- Connects a toy robot's front frame to the deck beam above it, turning the fixing direction by 90 degrees.
- Datum: the front axle stub. A second stub lies 16 mm behind it at the same height.
- Both stubs point outward from the frame, 7.9 mm long, 4.7 mm over the tips, with 1.8 mm arms upright and level.
- The deck's friction pin comes down midway between them, 8 mm from the datum. The deck's joint plane is 4 mm above the stubs' axes. Pin hole 4.9 mm, with a 6.2 × 0.8 mm recess.
- The next beam begins 20.3 mm behind the datum.
- A child pushes it on and pulls it off by hand.
- Worst load: 50 N pressed on the deck above. 200,000 a year.

Three holes in a row, cross, pin, cross, with the pin hole square to the other two. The block is 23.8 mm long, so it ends 0.4 mm short of the next beam, and 7.8 mm high, just under the deck's joint plane.

At 50 N each stub carries 25 N, which is nothing for ABS. What matters is the push-on force, since two stubs go in at once. The cross holes clear their stubs except for two narrow ribs at the upper and lower tips. A slit through the middle 4 mm of each barrel takes those ribs away there, so they grip over only 1.7 mm at each end.

Between 1.1 mm flanges the barrels are waisted to 6.6 mm, which keeps the walls even. The pin hole is formed by the mould halves, and the two cross holes by a pair of slides that meet in the block.

The model, in build123d:

```python
"""Sill block."""

import math
from functools import cache
from build123d import *

M = 8  # one module
BEAM_W = 7.4
BEAM_T = 7.8
HOLE_D, LAND, RECESS_D, RECESS_DEPTH = 4.9, 2.8, 6.2, 0.8
POCKET_DEPTH, POCKET_Y, POCKET_R = 2.8, (1.3, 2.6), 3.99
WAIST_R, FLANGE_T = 3.3, 1.1
AXLE_D, AXLE_ARM = 4.7, 1.8
AXLE_PLAY, RIB_W = 0.1, 0.8  # a cross hole clears its axle all round, but for two ribs
GRIP = 0.03  # of those ribs on one pair of tips: they spring the ring oval, so that a hole slides at 3 to 10 N, with under 10 MPa in its wall
PIN_SLOT = 1.0
DRAFT = 0.6
SLOPE = math.tan(math.radians(DRAFT))


@cache
def cross(play=AXLE_PLAY, grips=True):
    """Section of a cross hole with its two gripping ribs; with no play and no grip, of an axle."""
    with BuildSketch() as section:
        Rectangle(M, AXLE_ARM + play)
        Rectangle(AXLE_ARM + play, M)
        Circle((AXLE_D + play) / 2, mode=Mode.INTERSECT)
        if grips:
            with BuildSketch(mode=Mode.SUBTRACT):
                Rectangle(RIB_W, M)
                Circle((AXLE_D - GRIP) / 2, mode=Mode.SUBTRACT)
    return section.sketch


@cache
def turned(*profile):
    """A body of revolution about z from its (radius, z) corners."""
    with BuildPart() as body:
        with BuildSketch(Plane.XZ):
            Polygon(*profile, align=None)
        revolve()
    return body.part


def pin_hole(thickness=BEAM_T):
    """Through hole along z: a land that grips in the middle, then draft, and a recess at each mouth."""
    floor = thickness / 2 - RECESS_DEPTH
    bore = [(HOLE_D / 2, LAND / 2), (HOLE_D / 2 + (floor - LAND / 2) * SLOPE, floor)] if floor > LAND / 2 else [(HOLE_D / 2, floor)]
    mouth = [*bore, (RECESS_D / 2 - 0.03, floor), (RECESS_D / 2 + 0.02, thickness / 2 + 0.5), (0, thickness / 2 + 0.5)]
    return turned(*[(r, -z) for r, z in mouth[::-1]], *mouth)


@cache
def pocket():
    """Cored from both faces, to one side of the web between two holes that lie on the x axis."""
    with BuildPart() as cores:
        with BuildSketch(Plane.XY.offset(BEAM_T / 2)):
            with Locations((0, POCKET_Y[0])):
                Rectangle(M / 2, POCKET_Y[1] - POCKET_Y[0], align=(Align.CENTER, Align.MIN))
            with Locations((-M / 2, 0), (M / 2, 0)):
                Circle(POCKET_R, mode=Mode.SUBTRACT)
        extrude(amount=-POCKET_DEPTH, taper=DRAFT)
        mirror(about=Plane.XY)
    return cores.part


@cache
def make_cross_block(holes):
    """A row of holes along x: P takes a pin along z, X an axle along y."""
    last, half = (len(holes) - 1) * M, BEAM_T / 2
    with BuildPart() as block:
        with BuildSketch():
            SlotCenterPoint((last / 2, 0), (last, 0), BEAM_W)
            for x, kind in ((0, holes[0]), (last, holes[-1])):
                if kind == "X":
                    with Locations((x, 0)):
                        Rectangle(M + 1, BEAM_W)
        extrude(amount=half, both=True, taper=DRAFT)
        with BuildSketch(Plane.XZ):
            SlotCenterPoint((last / 2, 0), (last, 0), BEAM_T)
            for x, kind in ((0, holes[0]), (last, holes[-1])):
                if kind == "P":
                    with Locations((x, 0)):
                        Rectangle(M, BEAM_T)
        extrude(amount=M, both=True, mode=Mode.INTERSECT)
        for k, kind in enumerate(holes):
            if kind == "P":
                with Locations((k * M, 0)):
                    add(pin_hole(), mode=Mode.SUBTRACT)
                continue
            with BuildSketch(Plane.XZ):  # waist between the flanges
                with Locations((k * M, 0)):
                    Rectangle(M + 0.4, M + 1)
                    Circle(WAIST_R, mode=Mode.SUBTRACT)
                with Locations(*[((k + way / 2) * M, 0) for way in (-1, 1) if 0 <= k + way < len(holes)]):
                    Rectangle(M, 2.4, mode=Mode.SUBTRACT)
            extrude(amount=BEAM_W / 2 - FLANGE_T - 0.05, both=True, mode=Mode.SUBTRACT)
            extrude(Plane.XZ * Pos(k * M, 0) * cross(), amount=M, both=True, mode=Mode.SUBTRACT)
            with Locations((k * M, 0)):
                Box(PIN_SLOT, 4, M, mode=Mode.SUBTRACT)
        for k in range(len(holes) - 1):
            if holes[k : k + 2] == "PP":
                with Locations([Location(((k + 0.5) * M, 0), turn) for turn in (0, 180)]):
                    add(pocket(), mode=Mode.SUBTRACT)
    return block.part


result = make_cross_block('XPX')
```
